A spray lance hangs under each arm of a crop-spraying drone. This piece joins the lance to the arm.

Requirements, from the lance's axis:
- Two clamp caps on the arm offer flat undersides, each 16 mm long along the arm and 44 mm across it, centred 75 mm either side of the axis. Each has one M5 tapped hole in its middle.
- The lance ends in an M16 x 1 threaded stub, 10 mm long, above a 34 mm flange. A nut 4 mm high and 20 mm across flats goes on top.
- There is 17 mm between the caps' undersides and the arm above.
- Crop may push the nozzle sideways with 20 N in any direction, 585 mm below the joint.
- It lives in spray, rain and engine vibration, and every gram flies.
- 360 a year.

The push makes 20 N × 585 mm = 11.7 N m at the joint. A flat strip across both caps can take that, so this is a laser-cut plate, 166 x 40 x 4 mm, with no bends. The lance's 10 mm stub passes through the 4 mm and still fills its nut.

To save weight I cut a 46 x 24 mm window on each side, which leaves two 8 mm strips. A push across the arm is the worst case. Each end takes half the moment, 5.85 N m, as 183 N up in one strip and down in the other. Over 46 mm that bends each strip by about 4.2 N m, or 200 MPa. In 7075-T6, which yields at about 500 MPa, the windows are safe; a soft sheet alloy would be at its limit.

The centre hole is 16.5 mm and the screw holes 5.5 mm. The windows have 8 mm corner radii. The plate is tumbled and spray painted all over, because a powder oven can soften 7075-T6.

The model, in CadQuery:

```python
"""Lance plate."""

import cadquery as cq

CLEAR = {3: 3.4, 4: 4.5, 5: 5.5, 6: 6.6, 8: 9}  # ISO 273 medium
MOUNT = 75  # from the lance's axis to the screw in each clamp cap
SADDLE_T = 16
LANCE_PLATE = (2 * MOUNT + SADDLE_T, 40, 4)
LANCE_THREAD = 16

windows = (
    cq.Workplane("XY")
    .rarray(MOUNT + 9, 1, 2, 1)
    .rect(46, 24)
    .extrude(LANCE_PLATE[2])
    .edges("|Z")
    .fillet(8)
)

result = (
    cq.Workplane("XY")
    .box(*LANCE_PLATE, centered=(True, True, False))
    .edges("|Z")
    .fillet(6)
    .cut(windows)
)
result = (
    result.faces(">Z")
    .workplane(origin=(0, 0, LANCE_PLATE[2]))
    .hole(LANCE_THREAD + 0.5)
    .faces(">Z")
    .workplane(origin=(0, 0, LANCE_PLATE[2]))
    .rarray(2 * MOUNT, 1, 2, 1)
    .hole(CLEAR[5])
)
```
